- Holds a drone's propeller down, and is undone in the field each time a blade breaks.
- Datum: the top face of the propeller's hub, z = 0. The hub is glass-filled nylon, 13 across, with a 5.1 bore.
- A stud, M5 x 0.5 right-hand, stands up to z = 5.0.
- It must be tightened to 0.8 N m with something a pilot carries in a pocket. That presses the hub with about 500 N.
- Turns at up to 8,000 rpm in the open, close to fingers, so no corners or loose pieces.
- Height: up to 15 mm.
- 6,000 a year.

A hexagon would need a spanner and put corners in the airflow. I make the cap a smooth ogive instead, 9.4 tall with a 2 mm nose radius, and drill a 2 mm hole across it. A hardened pin just under 2 mm then tightens it: gripped by one hand 20 mm out on both sides, it takes 20 N a side for 0.8 N m, while the other hand holds the propeller.

The base is 10.5 across. It presses the nylon over about 66 mm², so 500 N gives 7.6 MPa, low enough to limit creep.

The thread is 5.8 deep, and the stud fills 5 mm of it, ten turns. The cross hole is centred at z = 6.4. Its lower edge is 0.4 above the stud's end, so the pin passes freely.

I turn it from 6061 bar, tap it from the base, cross drill it in a jig and anodise it blue.

The part in build123d (millimetres):

```python
"""Cap."""

import math
from build123d import *

STUD_D = 5
STUD_PITCH = 0.5
CAP_D, CAP_H, CAP_NOSE_R, CAP_THREAD_L, CAP_HOLE_L = 10.5, 9.4, 2, 5.8, 6.5
TOMMY_D, TOMMY_Z = 2, 6.4  # cross hole for the bar that tightens the cap
DRILL_POINT = 0.3  # of the diameter, at 118 degrees
CAP_FLANK_R = ((CAP_D / 2) ** 2 + (CAP_H - CAP_NOSE_R) ** 2 - CAP_NOSE_R**2) / (CAP_D - 2 * CAP_NOSE_R)
CAP_TURN = math.asin((CAP_H - CAP_NOSE_R) / (CAP_FLANK_R - CAP_NOSE_R))
CAP_BLEND = (CAP_NOSE_R * math.cos(CAP_TURN), CAP_FLANK_R * math.sin(CAP_TURN))

stud, core = STUD_D / 2, (STUD_D - STUD_PITCH) / 2
with BuildPart() as cap:
    with BuildSketch(Plane.XZ):
        with BuildLine():
            RadiusArc((CAP_D / 2, 0), CAP_BLEND, -CAP_FLANK_R)
            RadiusArc(CAP_BLEND, (0, CAP_H), -CAP_NOSE_R)
            Polyline((0, CAP_H), (0, CAP_HOLE_L + 2 * DRILL_POINT * core), (core, CAP_HOLE_L), (core, CAP_THREAD_L),
                     (stud, CAP_THREAD_L), (stud, 0), (CAP_D / 2, 0))
        make_face()
    revolve(axis=Axis.Z)
    with BuildSketch(Plane.XZ), Locations((0, TOMMY_Z)):
        Circle(TOMMY_D / 2)
    extrude(amount=CAP_D, both=True, mode=Mode.SUBTRACT)

result = cap.part
```
